This link joins the shoulder and elbow of a floor-mounted grinding robot; 400 a year.

Datum: the shoulder axis at the robot's middle plane. "Out" is sideways from that plane, "up" along the link.

- Shoulder reducer: face 90 out, spigot 340 H7, 24 M12 on a 368 circle. Peak 13.7 kNm.
- Elbow reducer: 975 up, face 190 out, spigot 245 H7, 16 M10 on a 272 circle. Peak 9.3 kNm.
- Both reducers sit on the inner side.
- Shoulder stop: the frame's buffers strike 250 from the axis, 62 out, on a line 25° forward of the link. Estimated 250 kN in a run-on.
- Elbow stop: two buffers, 186 in front of the elbow axis and 166 out, facing up and down.
- Another buffer: 516 up, 122 in front, 220 out.
- Cable clamps on the outer side, 196 and 800 up; screws 76 apart.
- Mastering: a 10 mm pin runs sideways into each neighbour, one 252 from the shoulder axis on the shoulder stop's 25° line, the other 186 above the elbow axis and 16 behind it.
- Both reducers hold oil.

Bending and twist both call for a closed box, so the arm is a hollow casting with 11 mm walls. Ductile iron keeps it stiff and tolerates a blow at the stops. At its narrowest the box is 208 mm wide and 123 mm deep, and the full 13.7 kNm stresses it to about 50 MPa. It widens to 324 mm at the shoulder. A run-on loads the box harder: 250 kN × 250 mm is 62.5 kNm, or up to 230 MPa at the narrowest, so the iron must be a grade that yields at 250 MPa or more.

Two windows, near the ends, hold the long core and let the sand out. They lie on the middle of the outer face, where bending stress is low. Closed drums behind both hubs keep the oil out of the hollow.

Where the arm covers a hub's rim, the screws enter from the reducer's side into threads in the iron. Elsewhere they pass through the rim from outside.

The shoulder lug is 70 mm thick. At its root, 250 kN × 48 mm gives about 230 MPa, so it flares into the arm and the walls behind it are thickened. This still needs a test.

Both hubs are milled in one set-up, which keeps the axes parallel.

The model, in CadQuery:

```python
"""Lower arm."""

import math
import cadquery as cq

X, Y, Z = cq.Vector(1, 0, 0), cq.Vector(0, 1, 0), cq.Vector(0, 0, 1)
LOWER_ARM = 975  # axis 2 to axis 3
RANGE_3 = (-180, 70)
DRAFT = 1.5
STOCK = 3  # on cast faces that are machined
PRINT = 40  # length of core prints
LEAD = 0.8  # lead-in of seats and spigots
PITCH = {6: 1, 8: 1.25, 10: 1.5, 12: 1.75}
CLEARANCE = {10: 11, 12: 13.5}
TAP_DRILL = {6: 5, 8: 6.8, 10: 8.5, 12: 10.2}
SPOT = {10: 18, 12: 20}
GAUGE_D = 10  # mastering pins


def facing(origin, out):
    """The plane through origin that looks along out; its x is the link's x, or y if it looks along x."""
    return cq.Plane(origin, Y if abs(out.x) > 0.99 else X, out)


def polar(radius, angle):
    return radius * math.cos(math.radians(angle)), radius * math.sin(math.radians(angle))


def outline(corners, plane="XY"):
    """A closed wire through corners (x, y) or (x, y, radius)."""
    points, bends = [cq.Vector(*c[:2]) for c in corners], []
    for k, at in enumerate(points):
        if len(corners[k]) < 3:
            bends.append([at])
            continue
        size = corners[k][2]
        back, on = (points[k - 1] - at).normalized(), (points[(k + 1) % len(points)] - at).normalized()
        half = back.getAngle(on) / 2
        reach = size / math.tan(half)
        crown = at + (back + on).normalized() * (size / math.sin(half) - size)
        bends.append([at + back * reach, crown, at + on * reach])
    path = cq.Workplane(plane).moveTo(bends[-1][-1].x, bends[-1][-1].y)
    for bend in bends:
        path = path.lineTo(bend[0].x, bend[0].y)
        if len(bend) == 3:
            path = path.threePointArc((bend[1].x, bend[1].y), (bend[2].x, bend[2].y))
    return path.close()


def oblong(x0, x1, y0, y1, radius):
    return [(x0, y0, radius), (x1, y0, radius), (x1, y1, radius), (x0, y1, radius)]


def spun(corners, plane):
    """Corners (radius, height) revolved about the plane's normal."""
    return outline(corners, "XZ").revolve(360, (0, 0), (0, 1)).val().moved(cq.Location(plane))


def pad(corners, plane, up, down=0, edge=0, draft=DRAFT):
    """An outline extruded from a plane with draft, up and down, with its far edges rounded."""
    part = outline(corners).extrude(up, taper=draft)
    if down:
        part = part.union(outline(corners).extrude(down, taper=draft).mirror("XY"))
    if edge:
        part = part.faces(">Z or <Z" if down else ">Z").edges().fillet(edge)
    return part.val().moved(cq.Location(plane))


def oval(x, y0, y1, high, n):
    """A section across x, y0 to y1 wide and high to each side; n: 2 an ellipse, 6 nearly square. Both halves lean in by twice the draft."""
    y, half, edges = (y0 + y1) / 2, (y1 - y0) / 2, []
    lean = min(math.tan(math.radians(2 * DRAFT)) * high, 0.6 * half)
    turns = [k * math.pi / 400 for k in range(401)]
    rise = [abs(math.sin(t)) ** (2 / n) if 0 < k < 400 else 0 for k, t in enumerate(turns)]
    for side in (high, -high):
        fine = [cq.Vector(x, y + (half - lean * r) * math.copysign(abs(math.cos(t)) ** (2 / n), math.cos(t)), side * r) for t, r in zip(turns, rise)]
        run = [0]
        for a, b in zip(fine, fine[1:]):
            run.append(run[-1] + (b - a).Length)
        points, i = [fine[0]], 0
        for k in range(1, 16):
            s = run[-1] * k / 16
            while run[i + 1] <= s:
                i += 1
            points.append(fine[i] + (fine[i + 1] - fine[i]) * ((s - run[i]) / (run[i + 1] - run[i])))
        points.append(fine[-1])
        ways = [cq.Vector(0, -lean, sign * side).normalized() * (run[-1] / 16) for sign in (1, -1)]
        edges.append(cq.Edge.makeSpline(points, ways, parameters=[float(k) for k in range(17)], scale=False))
    return cq.Wire.assembleEdges(edges)


def body(rows, plane, count=24):
    """A smooth solid along x. Its sections stand at even steps on curves that pass through the rows and never overshoot them."""
    steps = [math.hypot(b[0] - a[0], max(abs(v - u) for u, v in zip(a[1:4], b[1:4]))) for a, b in zip(rows, rows[1:])]
    rates = [[(v - u) / h for u, v in zip(a, b)] for a, b, h in zip(rows, rows[1:], steps)]
    slopes = [rates[0], *([2 * p * q / (p + q) if p * q > 0 else 0 for p, q in zip(a, b)] for a, b in zip(rates, rates[1:])), rates[-1]]
    wires = []
    for i in range(count):
        s, k = i * sum(steps) / (count - 1), 0
        while k < len(steps) - 1 and s > steps[k]:
            s, k = s - steps[k], k + 1
        t, h = s / steps[k], steps[k]
        ends = zip(rows[k], rows[k + 1], slopes[k], slopes[k + 1])
        row = [(1 + 2 * t) * (1 - t) ** 2 * a + t * (1 - t) ** 2 * h * p + t * t * (3 - 2 * t) * b + t * t * (t - 1) * h * q for a, b, p, q in ends]
        wires.append(oval(*row).moved(cq.Location(plane)))
    return cq.Workplane(obj=cq.Solid.makeLoft(wires))


def drilled(plane, d, depth, above=0, points=((0, 0),)):
    """Holes from a plane that looks into the part. They reach depth below it and pass what lies above it."""
    start = above + 0.5
    return cq.Workplane(plane).workplane(offset=-start).pushPoints(list(points)).circle(d / 2).extrude(start + depth)


def tapped(plane, m, reach, points=((0, 0),)):
    """Threads for screws that reach so deep, with their tap drill holes."""
    depth = math.ceil(reach + 2 * PITCH[m])
    return drilled(plane, TAP_DRILL[m], depth + 3 * PITCH[m], points=points).union(drilled(plane, m, depth, points=points))


def gauged(plane, depth):
    """A mastering hole. In the calibration pose those of an axis's two links take one pin."""
    return drilled(plane, GAUGE_D - 0.2, depth + 0.3, 2).union(drilled(plane, GAUGE_D, depth, 2))


REDUCER = {2: (110, 340, 18), 3: (95, 245, 14)}  # far face of the flange from the carrier; spigot diameter and length
DAMPER_T = 36
LUG_T = 50
SHOULDER_LUG_T = 70
EAR_T = 34

CARRIER_2_Y = 20
SHOULDER_STOP_R, SHOULDER_LUG_ANGLE = 260, 25
GAUGE_2_R = 252
LUG_SIN, LUG_COS = math.sin(math.radians(SHOULDER_LUG_ANGLE)), math.cos(math.radians(SHOULDER_LUG_ANGLE))
GAUGE_2_AT = cq.Vector(LUG_SIN, 0, LUG_COS) * GAUGE_2_R  # from axis 2: the mastering hole in the shoulder lug, in line with one in the frame
ARM_PLANE = cq.Plane((0, 0, 0), Z, -X)
ARM_ROWS = [(-158, -180, -118, 22, 2.5), (-146, -200, -112, 64, 3), (-110, -214, -108, 116, 3.5), (-55, -221, -106, 151, 4), (10, -224, -105, 162, 4.5), (150, -228, -104, 154, 5),
            (320, -246, -116, 136, 5), (490, -280, -152, 120, 5), (660, -308, -186, 108, 5), (830, -326, -203, 104, 4.5), (975, -322, -204, 114, 3.5), (1040, -305, -205, 96, 3),
            (1078, -278, -207, 54, 2.8), (1090, -252, -211, 18, 2.5)]  # height; outer and inner face; half width; fullness
ARM_WALL = 11
ARM_ROOM_ROWS = [(z, y0 + ARM_WALL, y1 - ARM_WALL, half - ARM_WALL, n) for z, y0, y1, half, n in ARM_ROWS[2:-2]]
CARRIER_3_Y = -95
HUB_FACE = {2: facing((0, CARRIER_2_Y - REDUCER[2][0], 0), -Y), 3: facing((0, CARRIER_3_Y - REDUCER[3][0], LOWER_ARM), -Y)}
HUB = {2: (200, 34, 168, 70), 3: (152, 30, 123, 54)}  # flange radius and thickness, drum radius and depth
HUB_OUTER_BOLTS = {2: (12, 33, [polar(184, 172.5 + 15 * k) for k in range(14)]),
                   3: (10, 29, [polar(136, 33.75 + 22.5 * k) for k in range(8)])}  # thread, thickness under the heads, places
HUB_INNER_BOLTS = {2: (12, 60 - 40, [polar(184, 22.5 + 15 * k) for k in range(10)]),
                   3: (10, 50 - 35, [polar(136, 213.75 + 22.5 * k) for k in range(8)])}  # thread, reach of the screws, places
ARM_WINDOWS = [(118, 124, 72, -228), (890, 104, 76, -326)]  # height, width, length along the arm, outer face
ARM_CLAMPS = [cq.Vector(0, -238, 196), cq.Vector(0, -331, 800)]
CLAMP_SCREWS = 76
ARM_BOSSES_AT = [cq.Vector(48, -246, 262), cq.Vector(28, -313, 650)]
ARM_TOOLING = [*ARM_BOSSES_AT, *(ARM_CLAMPS[1] + cq.Vector(x, -STOCK, 0) for x in (20, -20))]
ARM_DAMPER = cq.Vector(122, -220, 516)
ELBOW_STOP_R, ELBOW_LUG_ANGLE = 187, 90
# from axis 3: the mastering hole in an ear of the hub, in line with one in the next link's upper stop
GAUGE_3_AT = cq.Vector(*(
    cq.Location((0, 0, 0), (0, 1, 0), ELBOW_LUG_ANGLE - RANGE_3[1])
    * cq.Location((-(LUG_T / 2 + DAMPER_T + 1) - EAR_T / 2 * math.cos(math.radians(DRAFT)), 0, ELBOW_STOP_R - 18))
).toTuple()[0])
SHOULDER_LUG_Y, ELBOW_EAR_Y = (-160, -38), (-217, -191)
SHOULDER_LUG_ON = cq.Plane((0, 0, 0), (LUG_SIN, 0, LUG_COS), (-LUG_COS, 0, LUG_SIN))
SHOULDER_LUG_R = (SHOULDER_STOP_R - 44, SHOULDER_STOP_R + 20)
LUG_ROOT = [(-66, -112, 4), (-30, -90, 4), (30, -90, 4), (43, -102, 12), (41, -156, 12), (20, -174, 4), (-66, -130, 4)]  # flares into the arm
LUG_BACKING = [(-20, -90), (-20, -118), (50, -136), (110, -140, 20), (146, -186), (170, -186), (170, -90)]  # thickens the walls that the lug stands on
SHOULDER_RIBS = {40: [(100, -221), (171, -208, 30), (171, -120), (100, -120)], -92: [(60, -214), (139, -201, 30), (139, -120), (60, -120)]}  # across the front of the hub, by height
ELBOW_LUG = [(100, -262), (160, -244, 20), (ELBOW_STOP_R + 22, -205, 20), (ELBOW_STOP_R + 22, -142, 8), (162, -140, 6), (160, -195), (100, -195)]


def arm_hub(n):
    flange_r, flange_t, drum_r, deep = HUB[n]
    return spun([(0, -STOCK), (flange_r, -STOCK), (flange_r, flange_t + 1, 3), (drum_r, flange_t + 1, 3), (drum_r - 2, deep, 18), (0, deep + 4)], HUB_FACE[n].rotated((0, 0, -90)))


def arm_skin():
    skin = (
        body(ARM_ROWS, ARM_PLANE, 44)
        .union(arm_hub(2))
        .union(arm_hub(3))
        .union(pad(oblong(*SHOULDER_LUG_R, *SHOULDER_LUG_Y, 10), SHOULDER_LUG_ON, SHOULDER_LUG_T / 2, SHOULDER_LUG_T / 2, edge=4))
        .union(pad(LUG_ROOT, cq.Plane(GAUGE_2_AT, (LUG_COS, 0, -LUG_SIN), GAUGE_2_AT), 31, 39, edge=3))
        .union(pad(ELBOW_LUG, facing((0, 0, LOWER_ARM), Z), LUG_T / 2, LUG_T / 2, draft=0))
    )
    for z, rib in SHOULDER_RIBS.items():
        skin = skin.union(pad(rib, facing((0, 0, z), Z), 6, 6, edge=3, draft=0))
    skin = skin.union(pad(oblong(LOWER_ARM + HUB[3][0] - 10, LOWER_ARM + GAUGE_3_AT.z + 14, *ELBOW_EAR_Y, 6), ARM_PLANE, 15 - GAUGE_3_AT.x, 5, edge=3))
    for at in ARM_CLAMPS:
        skin = skin.union(pad(oblong(at.z - 20, at.z + 20, at.y - STOCK, at.y + 22, 6), ARM_PLANE, 52, 52, edge=3))
    for at in ARM_BOSSES_AT:
        skin = skin.union(pad(oblong(at.z - 14, at.z + 14, at.y - 1, at.y + 20, 8), ARM_PLANE, 6, at.x + 14, edge=4))
    return skin.union(pad(oblong(-33, 33, -31, 31, 9), cq.Plane(ARM_DAMPER - X * 40, Z, X), 40, edge=3))


def arm_rooms():
    hollow = (
        body(ARM_ROOM_ROWS, ARM_PLANE)
        .cut(arm_hub(2))
        .cut(arm_hub(3))
        .cut(pad(LUG_BACKING, facing((0, 0, GAUGE_2_AT.z), Z), 62, 70, draft=0))
    )
    for z, wide, long, y in ARM_WINDOWS:
        hollow = hollow.union(cq.Workplane("XZ", origin=(0, y + 34, z)).slot2D(wide, long).extrude(34 + PRINT, taper=DRAFT))
    oil_rooms = [spun([(0, -10), (drum_r - 16, -10), (drum_r - 16, deep - 12, 3), (0, deep - 9)], HUB_FACE[n]) for n, (_, _, drum_r, deep) in HUB.items()]
    return [hollow, *oil_rooms]


arm = arm_skin()
for room in arm_rooms():
    arm = arm.cut(room)

for n, face in HUB_FACE.items():
    # reducer face, and its seat H7 with a lead-in
    _, spigot, spigot_long = REDUCER[n]
    r = spigot / 2
    arm = arm.cut(cq.Workplane(face).circle(HUB[n][0] + 2).extrude(-STOCK - 0.5))
    arm = arm.cut(spun([(0, -0.5), (r + LEAD + 0.5, -0.5), (r, LEAD), (r, spigot_long + 1), (0, spigot_long + 1)], face))
    # clearance holes, with spot faces
    m, grip, points = HUB_OUTER_BOLTS[n]
    arm = arm.cut(drilled(face, CLEARANCE[m], grip + 0.5, points=points))
    arm = arm.cut(cq.Workplane(face).workplane(offset=grip).pushPoints(points).circle(SPOT[m] / 2).extrude(3.5))
    m, reach, points = HUB_INNER_BOLTS[n]
    arm = arm.cut(tapped(face, m, reach, points))

for at in ARM_CLAMPS:
    arm = arm.cut(pad(oblong(-58, 58, -24, 24, 12), facing(at, -Y), STOCK + 0.5, draft=0))
    arm = arm.cut(tapped(facing(at, Y), 6, 40 - 33, [(CLAMP_SCREWS / 2, 0), (-CLAMP_SCREWS / 2, 0)]))

# damper screws
arm = arm.cut(tapped(facing(ARM_DAMPER, -X), 8, 18))
for out in (Z, -Z):
    arm = arm.cut(tapped(facing(cq.Vector(ELBOW_STOP_R - 1, -166, LOWER_ARM) + out * (LUG_T / 2), -out), 8, 16 - 4))

# tooling holes
for at in ARM_TOOLING:
    arm = arm.cut(drilled(facing(at, Y), 10.5, 142))

# gauge holes of axes 2 and 3
arm = arm.cut(gauged(facing(GAUGE_2_AT + Y * SHOULDER_LUG_Y[1], -Y), 20))
arm = arm.cut(gauged(facing(GAUGE_3_AT + cq.Vector(0, ELBOW_EAR_Y[0], LOWER_ARM), Y), ELBOW_EAR_Y[1] - ELBOW_EAR_Y[0] + 2))

result = arm
```
